Three small greased gearboxes in a toy robot share this first reduction gear, so 90,000 are needed a year. In two of them an 11-tooth pinion of module 0.5, shifted by +0.3, drives it from 12.9 mm away at up to 0.013 N m and 5,900 rpm; in the third a single-start worm, 6 mm in pitch diameter with a 1.57 mm lead, does so at right angles from 13 mm. It must turn the next wheel, 42 teeth of module 0.6 at 16.38 mm, with an 11:40 step before it; the input lane runs from 0 to 3 mm along a fixed 2 mm pin, the output lane from 3.5 to 7.1 mm, and bosses 4.6 mm across stand at -0.15 and 7.25 mm.

A 40-tooth wheel and a small pinion on one hub do the job, moulded together in acetal, which runs on a steel pin with little friction and needs no bush. The bore is 2.15 mm.

The 16.38 mm centre distance fits a 12-tooth pinion of module 0.6. So few teeth would be undercut at 20°, so they are shifted outward by 0.3 modules.

At the motor's limit the gear carries about 0.045 N m, or 12.5 N at the pinion. Over 3.6 mm of tooth that is 12.5/(3.6 × 0.6 × 0.25) = 23 MPa, modest for acetal.

The wheel is cored out to a 1.4 mm web so that it shrinks evenly. The gate sits on a small lug beside the 5.2 mm hub: its stub then turns outside the boss and cannot eat up the 0.3 mm of end play.

The part in CadQuery (millimetres):

```python
"""First gear."""

import math
import cadquery as cq

DRAFT = 1
FIRST_WHEEL = (0.5, 40, 0)
FIRST_PINION = (0.6, 12, 0.3)
PRESSURE_ANGLE, THINNING = 20, 0.09  # of each tooth, in modules
GEAR_BORE = 2.15
HUB_D = 5.2
WEB = 1.4
FIRST_W = 3
SECOND_W = 3.6
GEAR_GAP = 0.5
PIN_GATE_AT = 0.7  # from the side of a gear's hub out to its gate


def tan(degrees):
    return math.tan(math.radians(degrees))


def polar(r, degrees):
    return r * math.cos(math.radians(degrees)), r * math.sin(math.radians(degrees))


def turned(corners):
    """A section of radii and heights, revolved about the plane's normal."""
    return cq.Workplane("XZ").polyline(corners).close().revolve(360, (0, 0), (0, 1))


SECOND_AT = FIRST_W + GEAR_GAP  # where the output lane begins, from the wheel's cored face


def pitch_r(gear):
    return gear[0] * gear[1] / 2


def tip_r(gear):
    return pitch_r(gear) + gear[0] * (1 + gear[2])


def root_r(gear):
    return pitch_r(gear) - gear[0] * (1.25 - gear[2])


def teeth(gear, start, end):
    """A spur gear with a tooth on its x axis; each involute flank is an arc through root, shifted pitch circle and tip."""
    module, count, shift = gear
    base = pitch_r(gear) * math.cos(math.radians(PRESSURE_ANGLE))
    involute = lambda r: math.tan(math.acos(min(base / r, 1))) - math.acos(min(base / r, 1))
    thick = module * (math.pi / 2 + 2 * shift * tan(PRESSURE_ANGLE) - THINNING)
    radii = (root_r(gear), pitch_r(gear) + module * shift, tip_r(gear))
    flank = [(r, math.degrees(thick / 2 / pitch_r(gear) + involute(pitch_r(gear)) - involute(r))) for r in radii]
    arcs = [[polar(r, 360 * k / count + s * half) for r, half in flank[::-s]] for k in range(count) for s in (-1, 1)]
    profile = cq.Workplane("XY", origin=(0, 0, start)).moveTo(*arcs[0][0])
    for arc, after in zip(arcs, arcs[1:] + arcs[:1]):
        profile = profile.threePointArc(arc[1], arc[2]).lineTo(*after[0])
    return profile.close().extrude(end - start)


def recess(gear, hub_r, face, depth):
    """It cores a wheel out between hub and rim."""
    rim = root_r(gear) - 2 * gear[0]
    return turned([(hub_r, face), (rim, face), (rim - 0.1, face + depth), (hub_r + 0.1, face + depth)])


def gate_lug(hub_r, face, depth):
    """It takes the gate beside the hub, so that the vestige turns clear of the boss on which the hub bears."""
    section = cq.Sketch().rect(PIN_GATE_AT + WEB, WEB).vertices().fillet(0.5)
    return (
        cq.Workplane("XY", origin=(hub_r + PIN_GATE_AT / 2, 0, face))
        .placeSketch(section)
        .extrude(depth, taper=-DRAFT)
    )


def bore(d, start, end):
    """With a lead-in at both ends."""
    return turned([(0, start), (d / 2 + 0.3, start), (d / 2, start + 0.3), (d / 2, end - 0.3), (d / 2 + 0.3, end), (0, end)])


wheel = FIRST_WHEEL
wide = FIRST_W
pinion = FIRST_PINION
long = SECOND_AT + SECOND_W

result = (
    teeth(wheel, 0, wide)
    .union(teeth(pinion, wide, long))
    .cut(recess(wheel, HUB_D / 2, 0, wide - WEB))
    .cut(bore(GEAR_BORE, 0, long))
    .union(gate_lug(HUB_D / 2, 0, wide - WEB))
)
```
